Job: to hold the lower edge of a removable plastic skin to a robot's chassis plate, and to stay on the plate when the skin comes off.

- Datum: an M4 tapped hole in the plate's underside, 187 mm from the base's centre. The plate ends 11 mm further out.
- The skin is 3 mm thick; its inner face stands 34 mm outward from the datum.
- An M4 screw comes through the skin from outside, 15 mm below the plate, and needs a lasting thread.
- The skin must slide past without catching.
- Load: four fixings share a 130 N drag on the skin, so about 33 N outward on each.
- Indoor use, 600 a year.

An angle does this with one bend. I cut it by laser from 1.9 mm DC01 steel, 16 mm wide, and zinc plate it.

Its foot reaches outward past the plate's edge and turns down, so that the leg's outer face lies 33.7 mm from the datum. That leaves 0.3 mm to the skin: enough to slide past, and little enough for the screw to close without bowing the plastic.

The sheet is too thin for a lasting M4 thread. A drilled 5.4 mm hole, 15 mm down the leg, takes a press nut, which stays when the skin is gone. The foot has a 4.5 mm hole for its own M4 screw.

The 33 N pull acts 14 mm from the foot's middle plane. At the weakest section, 11.5 mm of metal beside the foot's hole, it bends the steel with about 70 MPa, well under its yield.

The model, in CadQuery:

```python
"""Low bracket. It stays on its plate when a shell comes off; the origin is on its screw, at the plate's underside; -y points outward at the skin, and +z points down, so the model stands upside down."""

import cadquery as cq

LIGHT = 1.9
FORMED_WALL = 3
SEAM = 0.3
CLEAR = {2: 2.4, 2.5: 2.9, 3: 3.4, 4: 4.5, 5: 5.5, 6: 6.6, 8: 9}
CLINCH_HOLE = 5.4
FENDER_R = 224
BRACKET_R = 187
SHELL_BRACKET_W, SHELL_SCREW_Z = 16, 15

wall_r = FENDER_R

leg = BRACKET_R + FORMED_WALL + SEAM + LIGHT / 2 - wall_r
outside, inside = leg - LIGHT / 2, leg + LIGHT / 2
top = SHELL_SCREW_Z + 8

result = (
    cq.Workplane("YZ")
    .polyline([(7, 0), (outside, 0), (outside, top), (inside, top), (inside, LIGHT), (7, LIGHT)])
    .close()
    .extrude(SHELL_BRACKET_W / 2, both=True)
    # the bend: its inner radius is one thickness
    .edges(cq.selectors.NearestToPointSelector((0, inside, LIGHT)))
    .fillet(LIGHT)
    .edges(cq.selectors.NearestToPointSelector((0, outside, 0)))
    .fillet(2 * LIGHT)
    # the plate's screw and the shell's clinch nut
    .faces("<Z")
    .workplane(origin=(0, 0, 0))
    .hole(CLEAR[4])
    .faces("<Y")
    .workplane(origin=(0, 0, SHELL_SCREW_Z))
    .hole(CLINCH_HOLE)
)
```
